The shoulder upright of a small robot arm stands on this turning plate, which must also limit the base to 120 degrees each way and carry a 3 x 2 mm homing magnet at radius 54 mm, straight ahead, flush with the underside. Measured from the underside and the axis, a metal hub 82 mm across lies below, with a 22 mm boss 3 mm high, four M4 on a 70 mm circle at 45 degrees and two 4 mm pins 16 mm either side of centre and 27.5 mm to the left; the upright's foot, 62 mm wide, covers 17 to 38 mm to the left and shares the pins and two of the screws. A fixed stop screw with a 5.5 mm head stands at radius 44.5 mm, -66 degrees, its top 2.5 mm below the underside and the fixed ring that holds it 5.5 mm below. The drive gives 5 N m, and 50 plates are needed a year.

The upright's outer corners lie 49 mm from the axis, which sets the disc at 98 mm. It is printed in PETG, 7 mm thick, top face down so that the stop rib grows upward.

The rib runs between radii 42 and 47.5 mm, clear of the hub. It is 4.5 mm deep, so it overlaps the screw head by 2 mm and stays 1 mm off the ring below. Its 113 degree arc leaves 120 degrees each way after the head's own width. At 5 N m the stop takes 5,000 / 44.5 = 112 N, little for so long a rib.

The pins carry the torque: 5,000 / 32 = 156 N each, or 5.6 MPa on 7 mm of plastic. The two screws away from the upright get nut pockets 5 mm deep. An 8 mm wide tab carries the magnet out to its radius.

CAD program (FreeCAD, mm):

```python
"""Turntable."""

import math

import FreeCAD as App
import Part
from FreeCAD import Vector

BASE_SWING = 120
CLEAR = {2.5: 2.9, 3: 3.4, 4: 4.5, 6: 6.6}  # ISO 273, medium
CAP_HEAD = {2.5: (4.5, 2.5, 2), 3: (5.5, 3, 2.5), 4: (7, 4, 3)}  # ISO 4762: diameter, height, key
NUT_TRAP = 7.3
SPRING_D = 4
MAGNET_T = 2
MAGNET_POCKET = 3.2
PLAY, LEAD_IN = 0.2, 0.5
STOP_SCREW_R, STOP_SCREW_ANGLE, STOP_RIB_R = 44.5, -66, (42, 47.5)  # rib
SPOOL_T = 4.5
SPOOL_BOSS_D = 22
SPOOL_BOSS_H = 3
TABLE_D, TABLE_T, TABLE_PCD, TABLE_NUT_DEPTH, TABLE_PIN_X = 98, 7, 70, 5, 16
TAB_W, TAB_R, TAB_MAGNET_R = 8, 57, 54
UPRIGHT_T = 21
UPRIGHT_FACE = -17


def square(pitch):
    return [(sx * pitch / 2, sy * pitch / 2) for sx, sy in ((1, 1), (-1, 1), (-1, -1), (1, -1))]


def bolt_circle(diameter):
    return square(diameter / math.sqrt(2))


def post(d, z0, z1, at=((0, 0),)):
    return [Part.makeCylinder(d / 2, z1 - z0, Vector(x, y, z0)) for x, y in at]


def seat(d, z, depth):
    """A seat or pilot bore with its lead-in, in a face that looks down."""
    lead_in = Part.makeCone(d / 2 + LEAD_IN, d / 2, LEAD_IN, Vector(0, 0, z))
    return post(d, z, z + depth) + [lead_in]


def hexagon(flats, z0, z1, at=((0, 0),)):
    r = flats / 2 / math.cos(math.radians(30))
    angles = [math.radians(60 * i) for i in range(7)]
    prisms = []
    for x, y in at:
        outline = Part.makePolygon([Vector(x + r * math.cos(a), y + r * math.sin(a), z0) for a in angles])
        prisms.append(Part.Face(outline).extrude(Vector(0, 0, z1 - z0)))
    return prisms


TABLE_HOLES = bolt_circle(TABLE_PCD)
TABLE_PINS = [(side * TABLE_PIN_X, UPRIGHT_T / 2 - UPRIGHT_FACE) for side in (-1, 1)]

head = math.degrees(math.asin(CAP_HEAD[3][0] / 2 / STOP_SCREW_R))
inner, outer = STOP_RIB_R

table = Part.makeCylinder(TABLE_D / 2, TABLE_T)
tab = Part.makeBox(TAB_R, TAB_W, TABLE_T, Vector(0, -TAB_W / 2, 0))  # homing flag
table = table.fuse(tab).removeSplitter()
roots = [
    e for e in table.Edges
    if abs(e.CenterOfMass.z - TABLE_T / 2) < 0.01 and 0 < e.CenterOfMass.x < TAB_R - 1
]
table = table.makeFillet(TAB_W / 4, roots)
table = table.makeChamfer(LEAD_IN, [e for e in table.Edges if e.CenterOfMass.z > TABLE_T - 0.01])

rib = Part.makeCylinder(
    outer, SPOOL_T, Vector(0, 0, -SPOOL_T), Vector(0, 0, 1), 360 - 2 * (BASE_SWING + head)
)
rib = rib.cut(Part.makeCylinder(inner, SPOOL_T, Vector(0, 0, -SPOOL_T)))
rib.rotate(Vector(0, 0, 0), Vector(0, 0, 1), STOP_SCREW_ANGLE + BASE_SWING + head)
table = table.fuse(rib).removeSplitter()

cuts = seat(SPOOL_BOSS_D + PLAY, 0, SPOOL_BOSS_H + LEAD_IN)
cuts += post(CLEAR[4], 0, TABLE_T, TABLE_HOLES)
cuts += hexagon(NUT_TRAP, TABLE_T - TABLE_NUT_DEPTH, TABLE_T, TABLE_HOLES[2:])
cuts += post(SPRING_D, 0, TABLE_T, TABLE_PINS)
cuts += post(MAGNET_POCKET, 0, MAGNET_T, [(TAB_MAGNET_R, 0)])
for tool in cuts:
    table = table.cut(tool)

result = table.removeSplitter()
Part.show(result)
```
